A small toothed belt runs in a recess at the rear of a turning drum, and a gripper slides to and fro just above it. The belt needs a cover that keeps fingers and loose labels out.

Datum: the drum's axis and its flat top; x points to the rear.
- Belt and pulleys: x = 71 to 79, highest point 4 mm below the top.
- Gripper plate: its underside passes 2 mm above the top.
- Two blocks under the gripper pass through the top's level, within 29 mm of the middle, as far back as x = 67.
- The gripper's ears come back to a slanting line from x = 58, y = 59.5 to x = 70, y = 33, and the same on the other side.
- Screw bosses for 2.9 mm tapping screws at x = 66.5, y = ±50; the heads are 5.5 mm across.
- The drum's radius at the top is 87.4 mm.
- Black, 1,500 a year.

Only 2 mm is free between the drum's top and the gripper, so the guard is a flat plate without bends. In 1.2 mm steel it leaves 0.8 mm under the moving plate, and about 0.65 mm once both faces are powder-coated. A moulded cover would need a tool for a part that a laser cuts in one pass.

Its outer edge is an arc of 87 mm radius, just inside the drum's. The inner edge stands at x = 70 across the middle. That covers the belt from 71 mm on and stays 3 mm behind the blocks at the end of their travel. Towards the sides the edge steps forward to x = 61 to take in the bosses.

The screw heads do stand in the gripper plate's level. At y = ±50 they clear its slanting ears by about 1 mm.

The edges are tumbled, and the plate is powder-coated black.

CAD program (CadQuery, mm):

```python
"""Belt guard. The drum's axis is at x = y = 0, and its flat top lies at z = 85.5."""

import cadquery as cq

THIN = 1.2
M3_CLEAR = 3.4
DRUM_R = 88
DECK = 85.5
FRAME_REAR = 70

SIDES = (-1, 1)
GUARD_SCREWS = [(66.5, s * 50) for s in SIDES]

drum = cq.Workplane("XY", origin=(0, 0, DECK)).circle(DRUM_R - 1).extrude(THIN)

result = (
    cq.Workplane("XY", origin=(0, 0, DECK))
    .polyline([(61, -55), (100, -55), (100, 55), (61, 55), (61, 39), (FRAME_REAR, 33), (FRAME_REAR, -33), (61, -39)])
    .close()
    .extrude(THIN)
    .edges("|Z").edges("<X").edges("<Y or >Y").fillet(3)
    .edges("|Z").filter(lambda e: abs(abs(e.Center().y) - 39) < 0.01).fillet(4)
    .edges("|Z").filter(lambda e: abs(abs(e.Center().y) - 33) < 0.01).fillet(6)
    .intersect(drum)
    .faces(">Z").workplane(origin=(0, 0, 0))
    .pushPoints(GUARD_SCREWS)
    .hole(M3_CLEAR)
)
```
